- Turns a servo motor's brake disc with the shaft while leaving it free to slide 0.2 mm.
- Datum: the shaft's shoulder, z rearward.
- Shaft: Ø14.98 from z 0; the shoulder in front is Ø17.2; a circlip's front face lies at z 10.
- Key 4 × 4 × 8 with round ends, middle at z 5, top 9.0 mm from the axis.
- Disc: phenolic, z 4.2 to 12.2, its bore made to suit this part. Its boss passes through a Ø33 plate at z 6.7 to 9.2 and needs at least 1.5 mm of wall and some air.
- The disc is dropped on from the rear, without force.
- Torque 1.95 N m, either way, at standstill; up to 6,000 rpm released. Dry, about 100 °C.
- 20,000 a year.

The disc needs a drive that slides and does not dig into phenolic. I choose a square, 22 mm across flats with R3.5 corners: four broad faces share the torque, and at 28.2 mm over the corners it leaves 2.4 mm a side inside the plate for the disc's boss and its air.

A square with a keyway is a constant section, so it is pressed in one stroke and sintered, and only the bore is ground, to 15 mm. It fills the 10 mm between shoulder and circlip.

The keyway reaches 9.3 mm from the axis. Toward a flat it would leave 1.7 mm of wall; turned to a corner it leaves about 3 mm. The key sees 1.95/0.0075 = 260 N on some 5 mm², about 52 MPa.

The rear edge slopes inward as a lead-in for the disc, behind a 0.2 mm land that keeps the punch from a feather edge. The bore is chamfered in front.

CAD program (FreeCAD, mm):

```python
"""Brake hub."""

import math

import FreeCAD as App
import Part
from FreeCAD import Vector

LEAD_IN = 0.3
HUB_AF = 22
HUB_R = 3.5
HUB_L = 10
HUB_BORE = 15
HUB_KEY, HUB_KEYWAY_TO, HUB_KEYWAY_R = (4, 4, 8), 9.3, 0.4
KEYWAY_PLAY = 0.03


def rounded_outline(sizes, grow=0):
    width, length, radius = sizes
    x, y, r = width / 2 + grow, length / 2 + grow, radius + grow
    k = r * (1 - math.sqrt(0.5))
    curves = [
        Part.LineSegment(Vector(-x + r, -y, 0), Vector(x - r, -y, 0)),
        Part.Arc(Vector(x - r, -y, 0), Vector(x - k, -y + k, 0), Vector(x, -y + r, 0)),
        Part.LineSegment(Vector(x, -y + r, 0), Vector(x, y - r, 0)),
        Part.Arc(Vector(x, y - r, 0), Vector(x - k, y - k, 0), Vector(x - r, y, 0)),
        Part.LineSegment(Vector(x - r, y, 0), Vector(-x + r, y, 0)),
        Part.Arc(Vector(-x + r, y, 0), Vector(-x + k, y - k, 0), Vector(-x, y - r, 0)),
        Part.LineSegment(Vector(-x, y - r, 0), Vector(-x, -y + r, 0)),
        Part.Arc(Vector(-x, -y + r, 0), Vector(-x + k, -y + k, 0), Vector(-x + r, -y, 0)),
    ]
    return Part.Wire([curve.toShape() for curve in curves])


def keyed_bore(bore, key, to, radius, depth):
    outline = rounded_outline((to, key[0] + KEYWAY_PLAY, radius))
    keyway = Part.Face(outline).extrude(Vector(0, 0, depth)).translated(Vector(to / 2, 0, 0))
    return Part.makeCylinder(bore / 2, depth).fuse(keyway).removeSplitter()


HUB_SQUARE = (HUB_AF, HUB_AF, HUB_R)


def hub_outline(inset=0, z=0):
    """The keyway points to a corner."""
    outline = rounded_outline(HUB_SQUARE, -inset)
    return outline.rotated(Vector(0, 0, 0), Vector(0, 0, 1), 45).translated(Vector(0, 0, z))


bore, c = HUB_BORE / 2, LEAD_IN
hub = Part.Face(hub_outline()).extrude(Vector(0, 0, HUB_L - c))
lead_in = Part.makeLoft([hub_outline(0.2, HUB_L - c), hub_outline(0.2 + 1.5 * c, HUB_L)], True, True)  # the disc's lead-in, with a land for the punch
hub = hub.fuse(lead_in).removeSplitter()
hub = hub.cut(keyed_bore(HUB_BORE, HUB_KEY, HUB_KEYWAY_TO, HUB_KEYWAY_R, HUB_L))
hub = hub.cut(Part.makeCone(bore + c, bore - c, 2 * c))

result = hub.removeSplitter()
Part.show(result)
```
